- Two of these pinch plastic runners, 2 to 5 mm thick, in a pneumatic gripper. They face each other; marks are allowed.
- Datum: pivot axis; x toward the tip, y outward, both fixed to the jaw.
- Pivot: greased dowel, 2 p6, in a body slot 3.65 wide.
- Swing: from x at 8° to the gripper's centre plane (open) to −1° (shut). That plane lies 7 from the pivot.
- Opening stop: slot floor at y 2, behind the pivot.
- Piston: rounded nose, 3 wide, pushes outward at x −12 with up to 41 N.
- Spring: 4.2 outside, 3.0 inside, 12.4 long when open, pushes outward at x 4.6 with up to 10.9 N. Its axis is square to the centre plane.
- Body ends 8 ahead of the pivot; tips reach at least 17 beyond it.
- Tip load: 15 N.
- Room: 10 thick; 6 outward of the pivot when shut.
- 3,000 a year.

Teeth that bite plastic for years must be hard, and the lever must be slim, so the jaw is 42CrMo4. It is investment cast, because the teeth and the spring's peg then come with the shape. The lever faces are ground and the pivot is reamed to 2.03. Only the teeth are induction hardened, so the pivot keeps its size.

The lever is 3.5 thick to run in the slot. The head widens to 6 to carry more teeth. Its face lies at y −6.5, which brings the tips together at −1°. Two crossing sets of 90° grooves, 0.33 deep, leave small pyramids that hold in every direction.

The weakest section is just behind the hub, 1.8 deep: 41 × 8.1 / (3.5 × 1.8² / 6) gives about 175 MPa.

The spring's seat is turned 3°, so it is square to the spring in mid-swing. A tapered peg, 2.5 at its foot, fits inside the coil. Both faces are alike, so one shape serves both sides.

The model, in FreeCAD:

```python
"""Jaw."""

from math import cos, radians, sin, sqrt, tan

import FreeCAD as App
import Part
from FreeCAD import Vector

PIVOT_X = 25
SPRING_X = 29.6
PIN_HOLE, PIN_SINK = 2, 2.6
HEAD_T, TAIL_T, EDGE_R = 6, 3.5, 0.25
GRIP_Y, HEEL_X, TIP_X = -6.5, 8.3, 27.2
RUN_OUT = 0.4  # the head's rounded edges run out so far beyond the gripping face
KNEE_X, TAIL_X, TAIL_OUT = -6.5, -15.4, 4.4
END_L, END_CUT = 1.2, 0.7  # the tail's end is bevelled all round
TAIL_IN = 2  # the face that the piston pushes
TAPER = 13.5  # of the back, from the knee to the tip
SHOULDER_R, TIP_R, POINT_R, KNEE_R, END_R = 2.5, 1.2, 1.2, 4, 0.6
HUB_R, HUB_BLEND, SEAT_BLEND = 2.2, 2.2, 0.8
PIVOT_HOLE = PIN_HOLE + 0.03  # running fit on the dowel
TOOTH_PITCH, TOOTH_DEPTH, TOOTH_ANGLE = 0.8, 0.33, 45  # two sets of 90 degree grooves
TOOTH_STEP = TOOTH_PITCH / cos(radians(TOOTH_ANGLE))
TOOTH_START, TOOTH_COUNT = 5.6, 22
SEAT_IN = 1.2  # the spring's seat lies so far inside the pivot
SEAT_SQUARE = 3  # at this angle, the middle of the swing, seat and peg are true to the spring's axis, so the spring bows alike to both sides
SEAT_END, GUSSET_Y = 7, -3.7  # a gusset runs from the seat's end to the heel
PEG_D, PEG_TIP_D, PEG_H = 2.5, 1.9, 1  # on the seat, inside the spring's end


def back_y(x):
    """The jaw's sloping back at x."""
    return TAIL_OUT - (x - KNEE_X) * tan(radians(TAPER))


def seat_y(x):
    """The lever's inner face, on which the spring sits, at x."""
    return -SEAT_IN / cos(radians(SEAT_SQUARE)) - x * tan(radians(SEAT_SQUARE))


def arc(centre, start, end):
    """The shorter arc around centre from start to end."""
    radius = (start - centre).Length
    middle = centre + ((start - centre) + (end - centre)).normalize() * radius
    return Part.Arc(start, middle, end).toShape()


def path(*corners):
    """Lines through corners (x, y, radius), each rounded to its radius."""
    edges = []
    start = Vector(corners[0][0], corners[0][1], 0)
    for (x, y, radius), (next_x, next_y, _) in zip(corners[1:], corners[2:]):
        corner = Vector(x, y, 0)
        if radius == 0:
            edges.append(Part.LineSegment(start, corner).toShape())
            start = corner
            continue
        back = (start - corner).normalize()
        ahead = (Vector(next_x, next_y, 0) - corner).normalize()
        half = back.getAngle(ahead) / 2
        centre = corner + (back + ahead).normalize() * (radius / sin(half))
        arc_start = corner + back * (radius / tan(half))
        arc_end = corner + ahead * (radius / tan(half))
        edges.append(Part.LineSegment(start, arc_start).toShape())
        edges.append(arc(centre, arc_start, arc_end))
        start = arc_end
    end = Vector(corners[-1][0], corners[-1][1], 0)
    edges.append(Part.LineSegment(start, end).toShape())
    return edges


def plate(edges, thickness):
    """A plate centred on z = 0, with the edges of both faces rounded."""
    solid = Part.Face(Part.Wire(edges)).extrude(Vector(0, 0, thickness))
    solid = solid.translated(Vector(0, 0, -thickness / 2))
    rims = [e for e in solid.Edges if abs(abs(e.CenterOfMass.z) - thickness / 2) < 1e-6]
    return solid.makeFillet(EDGE_R, rims)


def lever_outline():
    """The lever's outline, with the hub blended into the tail and the seat."""
    lap_x, lap_y = HEEL_X + 2 * SHOULDER_R, GRIP_Y + 1
    square = App.Rotation(Vector(0, 0, 1), -SEAT_SQUARE)

    y = TAIL_IN - HUB_BLEND
    tail_centre = Vector(-sqrt((HUB_R + HUB_BLEND) ** 2 - y ** 2), y, 0)
    tail_start = tail_centre + Vector(0, HUB_BLEND, 0)
    tail_hub = tail_centre * (HUB_R / (HUB_R + HUB_BLEND))

    y = -SEAT_IN - SEAT_BLEND
    seat_centre = square.multVec(Vector(sqrt((HUB_R + SEAT_BLEND) ** 2 - y ** 2), y, 0))
    seat_start = seat_centre + square.multVec(Vector(0, SEAT_BLEND, 0))
    seat_hub = seat_centre * (HUB_R / (HUB_R + SEAT_BLEND))

    edges = path(
        (seat_start.x, seat_start.y, 0),
        (SEAT_END, seat_y(SEAT_END), SEAT_BLEND),
        (HEEL_X, GUSSET_Y, SEAT_BLEND),
        (HEEL_X, lap_y, 0),
        (lap_x, lap_y, 0),
        (lap_x, back_y(lap_x), 0),
        (KNEE_X, TAIL_OUT, KNEE_R),
        (TAIL_X + END_CUT, TAIL_OUT, END_R),
        (TAIL_X, TAIL_OUT - END_CUT, END_R),
        (TAIL_X + END_L, TAIL_IN, END_R),
        (tail_start.x, tail_start.y, 0),
    )
    edges.append(arc(tail_centre, tail_start, tail_hub))
    edges.append(Part.Arc(tail_hub, Vector(0, -HUB_R, 0), seat_hub).toShape())
    edges.append(arc(seat_centre, seat_hub, seat_start))
    return edges


def jaw_form():
    """The jaw's cast shape: lever, head, teeth and the spring's peg."""
    face_y = GRIP_Y - RUN_OUT
    flank = (TOOTH_DEPTH + TOOTH_PITCH / 2) / 2

    form = plate(lever_outline(), TAIL_T)
    for side in (1, -1):
        bevel = Part.makePolygon([
            Vector(TAIL_X, 0, side * (TAIL_T / 2 - END_CUT)),
            Vector(TAIL_X + 2 * END_L, 0, side * (TAIL_T / 2 + END_CUT)),
            Vector(TAIL_X, 0, side * TAIL_T),
            Vector(TAIL_X, 0, side * (TAIL_T / 2 - END_CUT)),
        ])
        form = form.cut(Part.Face(bevel).extrude(Vector(0, 2 * TAIL_OUT, 0)))

    head = plate(path(
        (HEEL_X, face_y, 0),
        (TIP_X, face_y, POINT_R),
        (TIP_X, back_y(TIP_X), TIP_R),
        (HEEL_X, back_y(HEEL_X), SHOULDER_R),
        (HEEL_X, face_y, 0),
    ), HEAD_T)
    head = head.cut(Part.makeBox(TIP_X, 2 * RUN_OUT, 2 * HEAD_T, Vector(HEEL_X - 1, GRIP_Y - 2 * RUN_OUT, -HEAD_T)))
    form = form.fuse(head).removeSplitter()

    # two crossing sets of grooves leave the pointed teeth
    profile = Part.makePolygon([
        Vector(0, 0, -HEAD_T),
        Vector(-flank, -flank, -HEAD_T),
        Vector(flank, -flank, -HEAD_T),
        Vector(0, 0, -HEAD_T),
    ])
    groove = Part.Face(profile).extrude(Vector(0, 0, 2 * HEAD_T))
    for lean in (TOOTH_ANGLE, -TOOTH_ANGLE):
        leaning = groove.rotated(Vector(0, 0, 0), Vector(0, 1, 0), lean)
        form = form.cut([
            leaning.translated(Vector(TOOTH_START + k * TOOTH_STEP, GRIP_Y + TOOTH_DEPTH, 0))
            for k in range(TOOTH_COUNT)
        ])

    peg = Part.makeCone(PEG_D / 2, PEG_TIP_D / 2, PEG_H, Vector(SPRING_X - PIVOT_X, -SEAT_IN, 0), Vector(0, -1, 0))
    return form.fuse(peg.rotated(Vector(0, 0, 0), Vector(0, 0, 1), -SEAT_SQUARE))


jaw = jaw_form()
jaw = jaw.cut(Part.makeCylinder(PIVOT_HOLE / 2, TAIL_T, Vector(0, 0, -TAIL_T / 2)))
for side in (1, -1):
    # a 90 degree countersink is as deep as its radius
    sink = Part.makeCone(PIN_SINK / 2, 0, PIN_SINK / 2, Vector(0, 0, side * TAIL_T / 2), Vector(0, 0, -side))
    jaw = jaw.cut(sink)

result = jaw
Part.show(result)
```
